Two lift arms of an ankle trainer turn on this cross shaft through 68°, by hand and only when the height is changed, indoors and with occasional wet wiping. With the middle of the machine as datum, each arm's bronze bush has a 12.06 mm bore and lies 99 to 103 mm out, its flange reaching 104, and two 4 mm upright brackets with 8.4 mm holes on the same axis have their inner faces at 104.5; the arms come down between the brackets with the shaft already in them. When the arms are pinned, each bush can press on the shaft with up to 3 kN, should one side take the whole load, and 200 shafts are needed a year.

The arms drop in with the shaft in place, so nothing may stand out past 104.5 mm at either end. I make it exactly 209 mm long and tap both ends M8, 14 mm deep. Bolts through the brackets then hold it, and the shaft spaces the brackets.

It is turned from 304 stainless, which needs no coating that would wear in the bushes. The 12 mm diameter leaves 0.06 mm of play.

The load sits close to the supports: 3 kN at about 3.5 mm from the bracket's face is 10.5 N m. Over the thread, where only a ring of 12 by 8 mm is left, that gives about 80 MPa. The middle carries no more, so a 6 mm bore runs right through and saves about 39 g. Half-millimetre chamfers help the ends into the bushes.

The part in build123d (millimetres):

```python
"""Pivot shaft."""

import math
from build123d import *

PITCH = {3: 0.5, 4: 0.7, 5: 0.8, 6: 1.0, 8: 1.25, 10: 1.5}
LEAD_IN = 0.5
BRACKET_Y = 104.5
PIVOT_D = 12


def sin(degrees):
    return math.sin(math.radians(degrees))


def tan(degrees):
    return math.tan(math.radians(degrees))


def filleted(corners, closed):
    """Lines and arcs through corners (x, y) or (x, y, radius)."""
    spots, runs = [Vector(c[0], c[1]) for c in corners], []
    for k, (corner, here) in enumerate(zip(corners, spots)):
        radius = corner[2] if len(corner) > 2 else 0
        if not radius:
            runs.append((here, None, here))
            continue
        back, on = (spots[k - 1] - here).normalized(), (spots[(k + 1) % len(spots)] - here).normalized()
        half = back.get_angle(on) / 2
        runs.append((here + back * (radius / tan(half)), here + (back + on).normalized() * (radius / sin(half) - radius), here + on * (radius / tan(half))))
    edges = []
    for k, (start, middle, end) in enumerate(runs):
        if middle is not None:
            edges.append(Edge.make_three_point_arc(start, middle, end))
        if (closed or k + 1 < len(runs)) and (runs[(k + 1) % len(runs)][0] - end).length > 1e-6:
            edges.append(Edge.make_line(end, runs[(k + 1) % len(runs)][0]))
    return Wire(edges)


def outline(corners):
    face = Face(filleted(corners, True))
    return face if face.normal_at().Z > 0 else -face


def spun(profile):
    """The half section (radius, z) of a round piece, ready to revolve about Z."""
    return Plane.XZ * outline(profile)


def bore(*steps):
    """A stepped hole down from z = 0, as (diameter, depth) pairs from the widest on."""
    profile, z = [(0, 0)], 0
    for d, depth in steps:
        profile += [(d / 2, z), (d / 2, -depth)]
        z = -depth
    return Solid.revolve(spun([*profile, (0, z)]), 360, Axis.Z)


def tap_drill_depth(d, depth):
    return depth + 2.5 * PITCH[d]


def tapped(d, depth):
    """A blind thread with its tapping hole."""
    return bore((d, depth), (d - PITCH[d], tap_drill_depth(d, depth)))


UNDER = Rot(180, 0, 0)
PIVOT_BORE, PIVOT_THREAD = 6, 14

with BuildPart() as shaft:
    Cylinder(PIVOT_D / 2, 2 * BRACKET_Y)
    chamfer(shaft.edges().filter_by(GeomType.CIRCLE), LEAD_IN)
    with Locations(Pos(0, 0, BRACKET_Y), UNDER * Pos(0, 0, BRACKET_Y)):
        add(tapped(8, PIVOT_THREAD), mode=Mode.SUBTRACT)
    Hole(PIVOT_BORE / 2)

result = shaft.part
```
